In this biped each leg joint is driven on one side and runs in a ball bearing on the other. This is the thigh's bearing side.

- Two bearings, 4 mm bore and 2.5 mm wide, on parallel axes 35 mm apart (hip and knee), with their faces in one plane.
- The driven side fixes the joint sideways. This part must allow 0.7 mm between itself and the bearings, and mustn't load them along the axis.
- A cross bar, 12 × 5 mm, is centred 18 mm from the hip axis. Its end is 2.1 mm outward of the bearing faces, with pilots 7.5 mm apart across the link for M2 × 5 screws that need 3.4 mm of thread.
- A servo lead is tied to the part near the hip with a tie 0.8 mm thick. A screw head on the hip's cover sweeps past there, 9.6 mm from the axis and 0.2 mm inward of the bearing faces.
- Load: about 4 N across each bearing.
- Quantity: two a year.

With 4 N at a joint, axles in one piece with the link are enough. Each is 3.8 mm thick and slides in the 4 mm bore. It is 2.9 mm long: 0.7 mm of gap and 2.2 mm in the bearing. At the root, 4 N × 1.95 mm over 5.4 mm³ gives 1.4 MPa, low enough to bear across printed layers.

I print it in PLA, outer face down. The axles then stand upright and come out round, and the layers of the shank run along it.

The link is 3 mm thick. The bar sits in a notch 1.4 mm deep, which leaves 1.6 mm under the screw heads and holds the bar by its sides.

The tie goes through a slot 8.6 mm from the hip axis. The passing screw head leaves only 0.9 mm to the link's face, so a groove 0.8 mm deep sinks the tie flush.

CAD program (build123d, mm):

```python
"""Thigh bearing link. Origin on the hip axis, in the face that the axles stand on; x to the knee, z inward. The bearing faces lie at z = 0.7."""

import math
from build123d import *

THIGH = 35
CLEAR = 2.3
BEARING_BORE = 4
BEARING_W = 2.5
LEAD_IN = 0.3
SLIP = 0.2                      # play of a printed fit that a finger pushes home: no bearing ring is pressed
END_PLAY = 0.7                  # between bearing and link: the axle slides in the inner ring, and takes up a taller servo and the prints' error
HOLE_PITCH = 7.5
LINK_W, EYE_D, LAP_T = 12, 13, 1.6          # LAP_T: what is left under a screw's head
IDLE_LINK_T = 3
STUB_D, STUB_L = BEARING_BORE - SLIP, END_PLAY + BEARING_W - LEAD_IN
TIE_AT, TIE_L, TIE_W, TIE_D = 8.6, 3.6, 4.6, 0.8
BAR_T, THIGH_BAR_AT = 5, 18
LOW = (Align.CENTER, Align.CENTER, Align.MIN)
HIGH = (Align.CENTER, Align.CENTER, Align.MAX)
Z = Vector(0, 0, 1)


def span(x, y, z, mode=Mode.ADD):
    """A block between two values on each axis."""
    with Locations(tuple((a + b) / 2 for a, b in (x, y, z))):
        Box(*(abs(b - a) for a, b in (x, y, z)), mode=mode)


def bore(at, way, d, depth):
    """A flat-bottomed hole from a point on a face."""
    with Locations(Plane(origin=at, z_dir=way)):
        Cylinder(d / 2, depth, align=LOW, mode=Mode.SUBTRACT)


def link_outline(length, eye, both_ends=False):
    """The one shape that all links are stretched from: an eye on the axis, and a shank along x."""
    with BuildSketch(mode=Mode.PRIVATE) as outline:
        Rectangle(length, LINK_W, align=(Align.MIN, Align.CENTER))
        if not both_ends:
            fillet(outline.vertices().group_by(Axis.X)[-1], 0.8)
        with Locations(*[(x, 0) for x in ((0, length) if both_ends else (0,))]):
            Circle(eye / 2)
    return outline.sketch


def stub(x):
    """Axle for the MR74 bearing: a sliding fit in the inner ring, so that the driven side alone places the joint along its axis"""
    with Locations((x, 0, 0)):
        Cylinder(STUB_D / 2, STUB_L - LEAD_IN, align=LOW)
    with Locations((x, 0, STUB_L - LEAD_IN)):
        Cone(STUB_D / 2, STUB_D / 2 - LEAD_IN, LEAD_IN, align=LOW)


def cut_lap(along, floor, face):
    """The step in a link that a bar or box is let into, rounded at its root."""
    with BuildPart(mode=Mode.PRIVATE) as room:
        span(along, (-LINK_W, LINK_W), (floor, face + math.copysign(1, face - floor)))
        fillet(room.edges().filter_by(Axis.Y), LEAD_IN)
    add(room.part, mode=Mode.SUBTRACT)


def screw_pair(x, z0, z1):
    for side in (1, -1):
        bore((x, side * HOLE_PITCH / 2, z0), Z, CLEAR, z1 - z0)


def bar_notch(at):
    return at - (BAR_T + SLIP) / 2, at + (BAR_T + SLIP) / 2


def idle_link(length, screws_at, thickness, lap, both_ends=False):
    """lap: from where to where along it the bar or box is let in."""
    with BuildPart() as link:
        extrude(Pos(0, 0, -thickness) * link_outline(length, EYE_D, both_ends), amount=thickness)
        chamfer(link.edges().group_by(Axis.Z)[0], 0.3)
        cut_lap(lap, LAP_T - thickness, 0)
        screw_pair(screws_at, -thickness, 0)
        with Locations((TIE_AT, 0, 0)):
            Box(TIE_L, TIE_W, thickness, align=HIGH, mode=Mode.SUBTRACT)
        stub(0)
        if both_ends:
            stub(length)
    return link.part


plain = idle_link(THIGH, THIGH_BAR_AT, IDLE_LINK_T, bar_notch(THIGH_BAR_AT), True)
with BuildPart() as link:
    add(plain)      # a groove sinks the twist tie, which passes over the screw on the hip's cover
    span((TIE_AT - TIE_L / 2, TIE_AT + TIE_L / 2), (-LINK_W, LINK_W), (-TIE_D, 0), Mode.SUBTRACT)

result = link.part
```
